In the gearbox that rolls a robot's forearm, this shaft passes torque from a first gear to a large output gear, in an oil bath at up to 700 rpm.

Positions run along the shaft from the rear bearing's back face, in mm:
- 0–10: rear ball bearing, bore 12. It is already pressed into the casing and cannot be supported when the case closes over the shaft.
- 15–35: mesh with a split output gear, module 1.25, 170 teeth, 116.875 away. The half at 21–35 drives; the half at 15–20.5 is sprung against it with 56 N m at the output.
- 38–50: first gear, bore 16, fitted on the bench.
- 53–63: front ball bearing, bore 12, fitted on the bench.

Peak output torque is 190 N m. Tooth flanks cannot be ground after hardening. Make 2,000 a year.

The centre distance leaves 17 teeth for the pinion, whose root is only 18.1 mm across. Bored to 12 mm for a separate shaft, it would keep about 1.3 mm over a keyway, so pinion and shaft are one piece.

At the peak the driving half presses with (190 + 56) / 0.106 = 2.3 kN. By Lewis that is about 440 MPa at the pinion's root, which calls for case-hardened 16MnCr5. The shaft is turned, hobbed and hardened, and its journals are ground. Hobbing and grinding hold it between centres, so each end has a centre hole of 60 degrees, 4.25 mm across. With flat ends, nothing would keep the hardened journals true to the teeth as they are ground.

The two journals differ on purpose. The front one is 12.01 mm and is pressed into its bearing on the bench. The rear one is 11.99 with a 0.5 chamfer, so that it slides into the waiting ring and no pressing force goes through the balls. The ring may creep there, and the hard surface resists the wear. The first gear sits on 16.02 mm against an 18 mm shoulder, with a 5 mm key.

The model, in CadQuery:

```python
"""Countershaft of J4, the axis that rolls the forearm. Z runs from rear to front, and the brief's 0 lies at Z = 121."""

import math
import cadquery as cq


def polar(radius, angle):
    return radius * math.cos(math.radians(angle)), radius * math.sin(math.radians(angle))


def point_length(d, angle):
    return d / 2 / math.tan(math.radians(angle / 2))


J4_PINION = (1.25, 17)  # module, count
BACKLASH = 0.04
PRESSURE_ANGLE = 20
KEYS = {4: (4, 2.5, 1.8), 5: (5, 3, 2.3), 8: (7, 4, 3.3)}  # DIN 6885 by width: height, depth in the shaft, depth in the hub


def tip(module, count):
    return module * (count + 2)


def half_tooth(module, count, radius, backlash=BACKLASH):
    """Half the angle, in degrees, that an involute tooth takes at a radius."""
    alpha, pitch = math.radians(PRESSURE_ANGLE), module * count / 2
    roll = math.acos(min(1, pitch * math.cos(alpha) / radius))
    return math.degrees((math.pi / 2 - backlash) / count + math.tan(alpha) - alpha - math.tan(roll) + roll)


def gear(teeth, start, end):
    """A spur gear between two levels."""
    m, count = teeth
    root, top = m * (count / 2 - 1.25), tip(m, count) / 2
    foot = m * count / 2 * math.cos(math.radians(PRESSURE_ANGLE))
    middle = (foot + top) / 2

    def at(radius, hand, k):
        return polar(radius, 360 * k / count + hand * half_tooth(m, count, radius))

    outline = cq.Workplane("XY", origin=(0, 0, start)).moveTo(*at(root, -1, 0))
    for k in range(count):
        outline = (
            outline.lineTo(*at(foot, -1, k))
            .threePointArc(at(middle, -1, k), at(top, -1, k))
            .threePointArc(at(top, 0, k), at(top, 1, k))
            .threePointArc(at(middle, 1, k), at(foot, 1, k))
            .lineTo(*at(root, 1, k))
            .threePointArc(at(root, 0, k + 0.5), at(root, -1, k + 1))
        )
    return outline.close().extrude(end - start)


def keyseat(width, length, d, middle):
    """DIN 6885, width P9, so that the key sits tight."""
    depth = KEYS[width][1]
    cutter = width - 0.02
    return (
        cq.Workplane("YZ", origin=(d / 2 - depth, 0, middle))
        .slot2D(length - width + cutter, cutter, 90)
        .extrude(depth + 0.1)
    )


def centre_hole(top, inward):
    """60 degrees, 4.25 across over a 2 mm drill: it holds the shaft for hobbing and for grinding."""
    steps = [
        (0, 0),
        (4.25, 0),
        (2, point_length(4.25 - 2, 60)),
        (2, 4),
        (0, 4 + point_length(2, 118)),
    ]
    return (
        cq.Workplane("XZ")
        .polyline([(d / 2, top + inward * depth) for d, depth in steps])
        .close()
        .revolve(360, (0, 0, 0), (0, 1, 0))
    )


COUNTER_KEY = (5, 10, 16, 165.5)
COUNTER_TAIL = 11.99  # 12 g6, hardened and ground: as the gear case closes, it slides into the bearing that is pressed into the casing

shaft = (
    cq.Workplane("XY", origin=(0, 0, 121))
    .circle(COUNTER_TAIL / 2).extrude(131 - 121)
    .faces("<Z").edges().chamfer(0.5)
    .faces(">Z").workplane().circle(18 / 2).extrude(159 - 131)
    .faces(">Z").workplane().circle(16.02 / 2).extrude(174 - 159)
    .faces(">Z").edges().chamfer(0.5)
    .faces(">Z").workplane().circle(12.01 / 2).extrude(184 - 174)
    .faces(">Z").edges().chamfer(0.5)
)

result = (
    shaft.union(gear(J4_PINION, 136, 156))
    .cut(keyseat(*COUNTER_KEY))
    .cut(centre_hole(121, 1))
    .cut(centre_hole(184, -1))
)
```
